Players look straight at the carriage of a crane game, so its works need a front cover. The cover has a second job: it must keep the carriage's front wheels from lifting off their rod when the machine is tilted. The carriage weighs 14 N with its claw.

Datum is midway between the two rods, at their height; x points to the player. The front rod, 9.5 mm thick, runs along y at x 37. The works reach x 26 and down to z −76. A rear cover is already on, with its outer sides at y ±55.9. M3 nuts wait behind it on both sides at x −8.5, z −58 and −14. End stops leave y ±61 free.

It comes off from the front for service. 300 a year.

I fold it from 0.91 mm DC01 sheet and chrome it, since it is the part of the carriage that players see. A front at x 29 and two sides make a U that slides on from the front, with 2 mm between its inner face and the works. The sides lap outside the rear cover, so one M3 screw holds both sheets at each of the four nuts. Overall it is 113.6 mm wide and stays inside the stops.

To hold the wheels down, the top edge folds forward into a lip. It passes under the rod with a 0.8 mm gap and ends at x 41, 4 mm beyond the rod's centre. In normal running it touches nothing.

If the whole 14 N hangs on it, 9 mm from the fold, 126 N mm over 93.6 × 0.91²/6 = 12.9 mm³ is 10 MPa.

The model, in build123d:

```python
"""Front hood."""

from build123d import *

GA20 = 0.91
BEND_R = 1.5
CLEAR_M3 = 3.4
ROD_D = 9.525
ROD_X = 37
KEEPER_GAP = 0.8
FRAME_Y = 55
FRAME_Z = (-76, 26.5)
HOOD_X, HOOD_TOP, HOOD_SCREWS = (-53, 29), -ROD_D / 2 - KEEPER_GAP, [(-8.5, -58), (-8.5, -14)]


def outline(*corners):
    """A sketch through corners (x, y); a third number rounds that corner."""
    with BuildSketch() as sketch:
        Polygon(*[c[:2] for c in corners], align=None)
        for c in corners:
            if len(c) > 2 and c[2]:
                fillet(sketch.vertices().sort_by_distance((c[0], c[1], 0))[0], c[2])
    return sketch.sketch


def folded(t, *line, r=BEND_R):
    """The section of a folded sheet: the line runs along one face, and the metal lies to its left."""
    ways = [Vector(b[0] - a[0], b[1] - a[1]).normalized() for a, b in zip(line, line[1:])]
    near, far = [], []
    for p, a, b in zip(line, [ways[0], *ways], [*ways, ways[-1]]):
        turn, reach = a.cross(b).Z, t / (1 + a.dot(b))
        near.append((*p, 0 if abs(turn) < 1e-9 else r + t * (turn > 0)))
        far.append((p[0] - (a.Y + b.Y) * reach, p[1] + (a.X + b.X) * reach, 0 if abs(turn) < 1e-9 else r + t * (turn < 0)))
    return outline(*near, *far[::-1])


def prism(axis, sketch, start, end, mode=Mode.ADD, frame=Location()):
    """Extrudes a sketch along x (drawn in y, z), y (drawn in x, z) or z (drawn in x, y)."""
    plane = {"x": Plane.YZ.offset(start), "y": Plane.XZ.offset(-start), "z": Plane.XY.offset(start)}[axis]
    way = Plane(frame * plane.location).z_dir * (-1 if axis == "y" else 1)
    extrude(frame * plane.location * sketch, amount=abs(end - start), dir=way * (1 if end > start else -1), mode=mode)


def pocket(axis, sketch, start, end, frame=Location()):
    prism(axis, sketch, start, end, Mode.SUBTRACT, frame)


def circles(d, spots):
    with BuildSketch() as sketch:
        with Locations(*spots):
            Circle(d / 2)
    return sketch.sketch


def holes(axis, d, spots, start, end, frame=Location()):
    pocket(axis, circles(d, spots), start, end, frame)


HOOD_R = 1

x, y, fold = HOOD_X[1], FRAME_Y + 2 * GA20, HOOD_R + GA20
with BuildPart() as part:
    prism("z", folded(GA20, (-12, -y), (x, -y), (x, y), (-12, y), r=HOOD_R), FRAME_Z[0], HOOD_TOP - fold)
    prism("y", folded(GA20, (ROD_X + 4, HOOD_TOP), (x - GA20, HOOD_TOP), (x - GA20, HOOD_TOP - 10), r=HOOD_R), 10 - y, y - 10)
    holes("y", CLEAR_M3, HOOD_SCREWS, -y, y)

result = part.part
```
